Four sprung levers a machine, 400 a year, hold stator cores of 80 mm diameter down in turning fixtures. From the middle of the fixture's underside, x outward and z up, each swings on a 4 mm pin at x 60, z 54 between cheeks 10.2 mm apart, and passes a notch 14 mm wide that starts at x 51; on top it carries a jaw, seated at z 104.8 with an M4 screw at x 60 and a heel against an outer face at x 65, whose tip at x 38.3 must press with 48 N. A 7.2 mm spring pushes outward with 29 N at z 19 and ends at x 73; to open, a pad with its face at x 83, from z −34 to −13, moves 10 mm inward, and must stay clear while the fixture turns. If a lever jams, the pad can push with 480 N.

The lever is a flat shape, so it is laser-cut from heat-treated plate. The plate is first ground to 10 mm on both faces, which leaves 0.1 mm to each cheek; as rolled, it can be several tenths thicker and would not go between them. After cutting, only the holes are machined.

The spring acts 35 mm below the pin and the jaw about 21 mm inside it: 29 x 35 / 21 = 48 N.

Below the pin the lever steps outward, to make room for the spring and bring the tail's outer face to x 78. That is 5 mm from the pad, so the fixture turns freely. The pad's other 5 mm, 67 mm below the pin, swing the lever by about 4° and draw the jaw's tip to x 42, clear of the core's 40 mm radius.

The tail is 8 mm deep, with a 3 mm pocket that holds the spring's end. If the lever jams, the stress there is 480 N x 32 mm / 43 mm³ = 357 N/mm². Mild steel of 235 N/mm² would bend, so I take 42CrMo4.

The part in build123d (millimetres):

```python
"""Latch."""

from functools import cache
from build123d import *

UP = (0, 0, 1)
DOWN = (0, 0, -1)
RIGHT = (1, 0, 0)
BACK = (0, 1, 0)
CUT = Mode.SUBTRACT
CUP_H = 96
RING_T = 8
LATCH_PIVOT, LATCH_SPRING_Z = (60, 54), 19
PITCH = {3: 0.5, 4: 0.7, 5: 0.8, 6: 1, 8: 1.25, 10: 1.5, 12: 1.75, 16: 2}
ALLOY_STEEL = "alloy steel 42CrMo4"


def frame(origin, z=UP, x=None):
    return Plane(origin=tuple(origin), z_dir=tuple(z), x_dir=x).location


def level(points, z):
    return [(p[0], p[1], z) for p in points]


def outline(plane, corners):
    """A sketch through corners (u, v) or (u, v, radius)."""
    with BuildSketch(plane) as sketch:
        Polygon(*[c[:2] for c in corners], align=None)
        for u, v, r in (c for c in corners if len(c) > 2 and c[2]):
            fillet(sketch.vertices().sort_by_distance((u, v, 0))[0], r)
    return sketch.sketch


def prism(axis, corners, start, end, mode=Mode.ADD):
    """An outline drawn along x (corners in y, z), y (x, z) or z (x, y)."""
    plane, way = {"x": (Plane.YZ.offset(start), RIGHT), "y": (Plane.XZ.offset(-start), BACK), "z": (Plane.XY.offset(start), UP)}[axis]
    extrude(outline(plane, corners), amount=end - start, dir=way, mode=mode)


def boss(points, way, d, length, mode=Mode.ADD):
    with Locations(*[frame(p, way) for p in points]):
        Cylinder(d / 2, length, align=(Align.CENTER, Align.CENTER, Align.MIN), mode=mode)


def bore(points, way, d, depth):
    boss(points, way, d, depth, CUT)


def tapped(points, way, m, depth):
    """Blind threads, with the core drill two pitches deeper."""
    bore(points, way, m, depth)
    bore(points, way, m - PITCH[m], depth + 2 * PITCH[m])


PIECES = {}


def listed(name, entry):
    PIECES[name] = entry
    return cache


def made(name, material, finish, **more):
    return listed(name, {"folder": name.lower().replace(" ", "_"), "material": material, "finish": finish, **more})


PIVOT_PLAY = 0.05
LINK_PIN_D = 4
PIN_HOLE = LINK_PIN_D + PIVOT_PLAY
NEST_TOP = CUP_H + RING_T
CORE_TOP = NEST_TOP + 0.8  # the core stands proud, so the jaws bear on it and not on the ring, even if it is a lamination short
SPRING_SEATS = (45, 73)
SPRING_D = 7.2
JAW_T = 7
JAW_SCREW = (LATCH_PIVOT[0], 0, CORE_TOP + JAW_T)


@made("Latch", ALLOY_STEEL, "dark steel")
def make_latch():
    with BuildPart() as part:
        prism("y", [(55, CORE_TOP), (65, CORE_TOP), (65, 52, 4), (78, 36, 4), (78, -20, 3), (70, -20, 1), (70, 33, 4), (55, 48, 4)], -5, 5)
        tapped(level([JAW_SCREW], CORE_TOP), DOWN, 4, 9)
        bore([(LATCH_PIVOT[0], -5, LATCH_PIVOT[1])], BACK, PIN_HOLE, 10)
        bore([(70, 0, LATCH_SPRING_Z)], RIGHT, SPRING_D + 0.3, SPRING_SEATS[1] - 70)
    return part.part


result = make_latch()
```
